Five power devices on the mains side of a 1 kW rectifier give off 22 W together. This part holds them upright on the circuit board and passes their heat to a fan's air, which blows along it.

Datum: the rear end of the device face, at the board's top; y along, z up (mm).
- Bridge, 7.5 W: M3 screw at y 11.3, z 13.75.
- Diode, 4 W: M3 screw at y 64.3, z 19.25.
- Three transistors, 3.5 W each, 15.8 wide, z 4.3-25.3, centred at y 32, 49.3 and 79.5. Each has a spring held by an M3 screw at z 30.8.
- The transistors' backs are live; an insulating pad lies behind all five. Keep 2.5 of surface path at their lower edge.
- From below, 7.5 behind the device face: M3 screws at y 14 and 78, and 2 mm knurled earth pins at y 5 and 70.
- On top, a soft pad, 12 x 84 and 1 thick, takes some of the heat to the cover. The cover's underside, at z 34.4, must squeeze it by a fifth.
- Room: 90 long, 15 deep, 34.4 high.
- 100,000 a year.

Every section along the air is the same, so this is an extrusion: 6063-T6, sawn to 88, then drilled and tapped.

The devices sit on a plate 4 thick, enough for M3 threads. Five fins, 1.2 thick at 5.5 pitch, reach 9 behind it. I set their heights so that all five device holes come out between fins and not into one. The foot is 4.5 thick, for the screws and pins from the board; the pin holes are 1.9, so that the knurled 2 mm pins press in.

The section is 33.6 high and 13 deep. That is 0.8 under the limit, so the cover squeezes the 1 mm soft pad by the fifth that it needs. A notch of 2.5 x 2.5 along the lower edge of the device face moves the earthed metal away from the transistors' live backs and their leads. The pad can then hang below the metal, and the surface path has to go round its edge. All corners are rounded by 0.5, which the extrusion die wants at the fin roots.

The model, in CadQuery:

```python
"""Mains heat sink."""

import cadquery as cq

M3 = 3
SINK_H, SINK_W, SINK_PLATE, SINK_FOOT, SINK_RELIEF, SINK_SCREW_X = 33.6, 13, 4, 4.5, 2.5, 7.5
FIN_T, FIN_PITCH, FINS = 1.2, 5.5, 5
FIN_GAPS = [SINK_H - FIN_T / 2 - FIN_PITCH * (i + 0.5) for i in range(FINS - 1)]
CLIP_Z, TO220_Z, BRIDGE_Z = 30.8, FIN_GAPS[2], FIN_GAPS[3]
MAINS_SINK_L = 88
MAINS_FEET = (14, 78)
MAINS_PINS = (5, 70)
SINK_PIN_SEAT = 1.9
BRIDGE_Y = 11.3
DIODE_Y = 64.3
SWITCH_YS = (79.5, 49.3, 32)
MAINS_HOLES = [(BRIDGE_Y, BRIDGE_Z), (DIODE_Y, TO220_Z)] + [(y, CLIP_Z) for y in SWITCH_YS]


def sink_section():
    """The corners of the section, x to the right and z up."""
    # creepage to the devices' pads
    points = [(0, SINK_RELIEF), (SINK_RELIEF, SINK_RELIEF), (SINK_RELIEF, 0), (SINK_W, 0)]
    low = SINK_FOOT
    for i in reversed(range(FINS)):
        fin_top = SINK_H - i * FIN_PITCH
        high = fin_top - FIN_T
        points += [(SINK_W, low), (SINK_PLATE, low), (SINK_PLATE, high), (SINK_W, high)]
        low = fin_top
    return points + [(SINK_W, SINK_H), (0, SINK_H)]


length = MAINS_SINK_L
holes = MAINS_HOLES
feet = MAINS_FEET
pins = MAINS_PINS

sink = (
    cq.Workplane("XZ", origin=(0, length, 0))
    .polyline(sink_section())
    .close()
    .extrude(length)
    .edges("|Y")
    .fillet(0.5)
)

device_holes = cq.Workplane("YZ").pushPoints(holes).circle(M3 / 2).extrude(SINK_PLATE + 1)
foot_holes = (
    cq.Workplane("XY")
    .pushPoints([(SINK_SCREW_X, y) for y in feet])
    .circle(M3 / 2)
    .extrude(SINK_FOOT + 1)
)
pin_holes = (
    cq.Workplane("XY")
    .pushPoints([(SINK_SCREW_X, y) for y in pins])
    .circle(SINK_PIN_SEAT / 2)
    .extrude(SINK_FOOT + 1)
)

result = sink.cut(device_holes).cut(foot_holes).cut(pin_holes)
```
